Tape and disc drives sit in upright modules that slide into a narrow bay, one above another. This shelf carries one module and helps to fasten two. Datum: the middle of the shelf's front edge, on its top face; y runs rearward.

- Uprights 112.4 mm apart have 4.1 mm holes at y = 30 and 260, z = -9.
- A bulkhead at y = 305 has a 4.1 mm hole at x = 0, z = -9.
- At the front, y = 0, the module above takes an M4 screw at x = 30, z = -8.5; the one below takes one at x = -30, z = -8.5.
- The module below reaches up to z = -17.
- A module weighs up to 6 kg. Plugging it in pushes the bulkhead rearward with 100 N, which the shelf must help to hold.
- Needed: 10,000 a year.

At 10,000 a year a small shelf earns a progressive die. It is 1.2 mm galvanised steel. The die forms the side flanges; the front and rear flanges are bent afterwards on a press brake.

All four edges turn down 16 mm, which stiffens the pan and stays 1 mm above the module below. The side flanges take two rivets each, so a 6 kg module loads a rivet with 59 / 4 = 15 N. The rear flange has one rivet in the middle, which ties the bulkhead to the shelf and holds it against the plugging push.

The front flange is 104 mm wide and holds two M4 clinch nuts in 5.4 mm holes at x = ±30. One serves the module above and the other the module below, so every shelf is the same piece.

The model, in CadQuery:

```python
"""Media shelf."""

import cadquery as cq

HALF = 210
T = 1.2
SKIN = 1
FLANGE, RIVET_IN, RIVET_HOLE = 16, 9, 4.1       # chassis flanges
CLINCH_HOLE = 5.4
WALL_X = HALF - SKIN
INSIDE = WALL_X - T
BAY_D = 305
BAY_W = 302
DIVIDER_X = BAY_W - INSIDE
MEDIA_W = INSIDE - DIVIDER_X - T
SHELF_RIVETS = (30, 260)
RAIL_W, RAIL_X, RAIL_Z = 104, 30, -8.5


def lip(width):
    """A flange turned down along the front edge, with a 10 mm strip of the sheet behind it."""
    return (
        cq.Workplane("YZ", origin=(-width / 2, 0, 0))
        .moveTo(10, 0)
        .lineTo(2 * T, 0)
        .tangentArcPoint((0, -2 * T), relative=False)
        .lineTo(0, -FLANGE)
        .lineTo(T, -FLANGE)
        .lineTo(T, -2 * T)
        .tangentArcPoint((2 * T, -T), relative=False)
        .lineTo(10, -T)
        .close()
        .extrude(width)
    )


def shelf(width):
    """A pan with its side and rear flanges turned down, from the middle of the bay's front edge."""
    length = BAY_D - 8
    inner = (
        cq.Workplane("XY", origin=(0, 4, -FLANGE))
        .box(width - 2 * T, length, FLANGE - T, centered=(True, False, False))
        .edges("|Y and >Z")
        .fillet(T)
    )
    pan = (
        cq.Workplane("XY", origin=(0, 4, -FLANGE))
        .box(width, length, FLANGE, centered=(True, False, False))
        .edges("|Y and >Z")
        .fillet(2 * T)
        .cut(inner)
    )
    rear = lip(width - 8).mirror("XZ").translate((0, BAY_D, 0))
    return pan.union(rear)


def rail():
    """The flange that the media modules are screwed to."""
    nuts = (
        cq.Workplane("XZ")
        .pushPoints([(-RAIL_X, RAIL_Z), (RAIL_X, RAIL_Z)])
        .circle(CLINCH_HOLE / 2)
        .extrude(-4)
    )
    return lip(RAIL_W).cut(nuts)


def make_media_shelf():
    side_rivets = (
        cq.Workplane("YZ", origin=(-MEDIA_W / 2 - T, 0, 0))
        .pushPoints([(y, -RIVET_IN) for y in SHELF_RIVETS])
        .circle(RIVET_HOLE / 2)
        .extrude(MEDIA_W + 2 * T)
    )
    # the shelf backs the bulkhead in line with its socket
    tie = (
        cq.Workplane("XZ", origin=(0, BAY_D + T, 0))
        .center(0, -RIVET_IN)
        .circle(RIVET_HOLE / 2)
        .extrude(4)
    )
    return shelf(MEDIA_W).union(rail()).cut(side_rivets).cut(tie)


result = make_media_shelf()
```
